A remote-controlled water cannon needs a positive end to its tilt travel, provided by a part that turns with a 75 mm hollow shaft and meets a fixed pin; 300 are needed a year. The part is clamped in the 9.6 mm between a gear hub and another ring, inside a greased 106 mm housing bore, and an 8 mm wide key stands 3.5 mm above the shaft. The ring turns past a worm 37.2 mm across, which lies square to the shaft, its axis 65 mm from the shaft's and 13 mm from the hub's face, on the gear's side. The pin is 8.5 mm across, points inward to a radius of 47 mm with its axis 4.5 mm from the hub's face, and, measured counter-clockwise from the key as seen from the other ring's side, sweeps from 281° through 0° to 46° over the working travel; it must be caught just beyond each end against a drive torque of 110 N m.

Two lugs at 271° and 56° leave about half a degree between the working travel and contact. They reach a radius of 50.5 mm, overlapping the pin by 3.5 mm and clearing the housing by 2.5 mm. The worm is closer: a lug passes it with 0.9 mm to spare, so they can't reach further out.

The pin's tip touches near the lug's foot, at about 47 mm radius. The force is 110 / 0.047 = 2,340 N; over the 7 × 9.6 mm lug that is 35 MPa in shear. Contact starts on an edge, however, so I use 450 HB wear steel, which resists denting better than mild steel.

The flat outline suits laser cutting. Both faces are ground because the ring is part of a clamped bearing stack. A 92 mm body leaves about 4.5 mm outside the keyway's corners. Bore and keyway have 0.3 mm of play, so the ring slides on by hand.

CAD program (FreeCAD, mm):

```python
"""Tilt stop ring. z = 0 lies on the gear hub's face, +z points to the other ring, and the key is on +x."""

import FreeCAD as App
import Part
from FreeCAD import Vector

DROOP = 38
ELEVATION = (-45, 80)
BEARING_D = 75
STOP_T = 9.6
KEY_B = 8
KEY_HUB = 3.8
STOP_RING_D = 92
STOP_PLAY = 0.3
LUG_R = 50.5
LUG_W = 7
STOP_LEAD = 10
TILT_STOP = 288
TILT_RANGE = (DROOP + ELEVATION[0], DROOP + ELEVATION[1])
TILT_LUGS = [TILT_STOP + TILT_RANGE[0] - STOP_LEAD, TILT_STOP + TILT_RANGE[1] + STOP_LEAD]


def keyed_bore():
    key_w = KEY_B + STOP_PLAY
    hole = Part.makeCylinder((BEARING_D + STOP_PLAY) / 2, STOP_T)
    key = Part.makeBox(BEARING_D / 2 + KEY_HUB, key_w, STOP_T, Vector(0, -key_w / 2, 0))
    return hole.fuse(key).removeSplitter()


def stop_ring(lugs):
    ring = Part.makeCylinder(STOP_RING_D / 2, STOP_T)
    for angle in lugs:
        lug = Part.makeBox(LUG_R, LUG_W, STOP_T, Vector(0, -LUG_W / 2, 0))
        ring = ring.fuse(lug.rotated(Vector(0, 0, 0), Vector(0, 0, 1), angle))
    ring = ring.common(Part.makeCylinder(LUG_R, STOP_T))
    return ring.cut(keyed_bore()).removeSplitter()


result = stop_ring(TILT_LUGS)
Part.show(result)
```
